The shaft of a 3,000 rpm servo motor carries 12 N m at peak, 600 N across at 32.5 mm ahead of the mounting face and 180 N along, either way. From that face, rearward positive, it offers the customer a 19 h6 end to -55 with a 6 x 6 x 40 key and an M6 end thread. It then runs in a 20 mm lip seal (-3.5 to 3.5), a 6204 bearing (bore 20, from 6 to 20) that must fix it both ways, a rotor core with end rings (bore 25, from 36 to 102), a sliding 6203 (bore 17, from 129 to 141) and an encoder hub with a 1:10 taper, 9.2 mm at 151, under an M4 screw. Make 20,000 a year.

Seats on one axis matter most here, so both ends get 60 degree centres outside their threads, and the C45 shaft is turned, then ground between them at end, journals and taper.

A 27 mm collar from 20 to 36 does two jobs: the front bearing rests on one side and the rotor stack on the other. A circlip groove ahead of the bearing holds it the other way. That groove, 19 mm across, is the sharpest notch. The side load bends it with 600 x 0.038 = 22.8 N m, or 34 MPa, and 12 N m adds 9 MPa of shear, so C45 needs no hardening for strength. The seal does need it: its lip rubs at 3.1 m/s, and soft C45, at about 200 HB, falls well short of the 45 HRC that lip seals call for, so the lip would wear a groove and leak. So the seal's track, from -3.5 to 3.5, is induction hardened to at least 45 HRC before the shaft is ground, with at least 0.3 mm of hard depth left after grinding. The circlip groove begins only 1.2 mm behind the track, so it is cut after the hardening, and its sharp corners can't crack in the quench.

The core's seat is straight-knurled to 25.04 mm and bites into the 25 mm bores, which carries torque without a second keyway. Behind it the shaft steps down to 22, 17 and 14 mm, so core and rear bearing slide freely from the back as far as their seats.

The part in CadQuery (millimetres):

```python
"""Shaft."""

from math import radians, tan
import cadquery as cq

LEAD_IN = 0.5
PITCH = {2: 0.4, 3: 0.5, 4: 0.7, 5: 0.8, 6: 1}
FRONT_BEARING, FRONT_BEARING_AT = (20, 28.6, 47, 14), 6  # 6204
RETAINER_AT = FRONT_BEARING_AT + FRONT_BEARING[3]
REAR_BEARING, REAR_BEARING_AT = (17, 24.4, 40, 12), 129  # 6203
SHEET_T, SHEETS, STACK_AT = 0.5, 120, 39
STACK_L = SHEET_T * SHEETS
STACK_END = STACK_AT + STACK_L
RING_T = 3
SHAFT_D, TIP_AT, STEP_AT, TIP_CHAMFER = 18.99, -55, -7, 1
KEY_W = 6
KEY_L = 40
KEY_FROM_TIP = 2.5
KEYWAY_DEPTH = 3.5
KEYWAY_W = KEY_W - 0.02  # P9
KEY_AT = TIP_AT + KEY_FROM_TIP + KEY_L / 2
TIP_THREAD, TIP_DRILL = 22, 26
JOURNAL_OVER, CORE_SEAT = 0.01, 25.04  # k6 journals and the core's straight-knurled seat
COLLAR_D, NECK_D, TAIL_D = 27, 22, 14
CLIP_GROOVE_D = 19
CLIP_GROOVE_W = 1.3
TAPER_D, TAPER_AT, TAPER_L = 9.2, 151, 11  # 1:10
TAIL_AT = TAPER_AT + TAPER_L
TAIL_THREAD, TAIL_DRILL = 10, 13
CENTRE_ANGLE, TIP_CENTRE, TAIL_CENTRE = 60, 7, 5.5  # seats for the lathe's and the grinder's centres, outside the threads


def half_section(corners):
    """The (radius, z) section of a round piece."""
    return cq.Workplane("XZ").polyline(corners).close()


def tapped_hole(d, thread, drill):
    """What tap and drill take out under z = 0."""
    core = (d - PITCH[d]) / 2
    return half_section([(0, 0), (d / 2, 0), (d / 2, -thread), (core, -thread), (core, -drill),
                         (0, -drill - core * tan(radians(20)))]).revolve(360, (0, 0, 0), (0, 1, 0))


FRONT_JOURNAL, REAR_JOURNAL = FRONT_BEARING[0] + JOURNAL_OVER, REAR_BEARING[0] + JOURNAL_OVER
RING_AT = STACK_AT - RING_T
SEAT_END, JOURNAL_END = STACK_END + RING_T + 1, REAR_BEARING_AT + REAR_BEARING[3]
# The seal's track, from -3.5 to 3.5, is induction hardened to 45 HRC or more before grinding; the circlip groove is cut after hardening
SHAFT_FRONT = [(SHAFT_D / 2 - TIP_CHAMFER, TIP_AT), (SHAFT_D / 2, TIP_AT + TIP_CHAMFER), (SHAFT_D / 2, STEP_AT - 1),
               (FRONT_JOURNAL / 2, STEP_AT), (FRONT_JOURNAL / 2, RETAINER_AT), (COLLAR_D / 2 - LEAD_IN, RETAINER_AT),
               (COLLAR_D / 2, RETAINER_AT + LEAD_IN), (COLLAR_D / 2, RING_AT)]
SHAFT_REAR = [((TAPER_D - TAPER_L / 10) / 2, TAIL_AT), (TAPER_D / 2, TAPER_AT), (TAIL_D / 2 - LEAD_IN, TAPER_AT),
              (TAIL_D / 2, TAPER_AT - LEAD_IN), (TAIL_D / 2, JOURNAL_END + 1), (REAR_JOURNAL / 2 - LEAD_IN, JOURNAL_END + 1),
              (REAR_JOURNAL / 2, JOURNAL_END), (REAR_JOURNAL / 2, REAR_BEARING_AT), (NECK_D / 2 - LEAD_IN, REAR_BEARING_AT),
              (NECK_D / 2, REAR_BEARING_AT - LEAD_IN), (NECK_D / 2, SEAT_END + 2), (CORE_SEAT / 2 - LEAD_IN, SEAT_END + 2),
              (CORE_SEAT / 2, SEAT_END), (CORE_SEAT / 2, RING_AT)]


def centre_depth(d):
    return d / 2 / tan(radians(CENTRE_ANGLE / 2))


def ring(bore, outside, width):
    return cq.Workplane("XY").circle(outside / 2).circle(bore / 2).extrude(width)


tip_hole, tail_hole = tapped_hole(6, TIP_THREAD, TIP_DRILL), tapped_hole(4, TAIL_THREAD, TAIL_DRILL)
groove = ring(CLIP_GROOVE_D, COLLAR_D, CLIP_GROOVE_W)
keyway = (
    cq.Workplane("YZ", origin=(SHAFT_D / 2 - KEYWAY_DEPTH, 0, KEY_AT))
    .slot2D(KEY_L, KEYWAY_W, 90)
    .extrude(KEY_W)
)
shaft = (
    half_section([(0, TIP_AT + centre_depth(TIP_CENTRE)), (TIP_CENTRE / 2, TIP_AT), *SHAFT_FRONT, *SHAFT_REAR[::-1],
                  (TAIL_CENTRE / 2, TAIL_AT), (0, TAIL_AT - centre_depth(TAIL_CENTRE))])
    .revolve(360, (0, 0, 0), (0, 1, 0))
    .cut(groove.translate((0, 0, FRONT_BEARING_AT - CLIP_GROOVE_W)))
    .cut(keyway)
    .cut(tip_hole.rotate((0, 0, 0), (1, 0, 0), 180).translate((0, 0, TIP_AT)))
    .cut(tail_hole.translate((0, 0, TAIL_AT)))
)

result = shaft
```
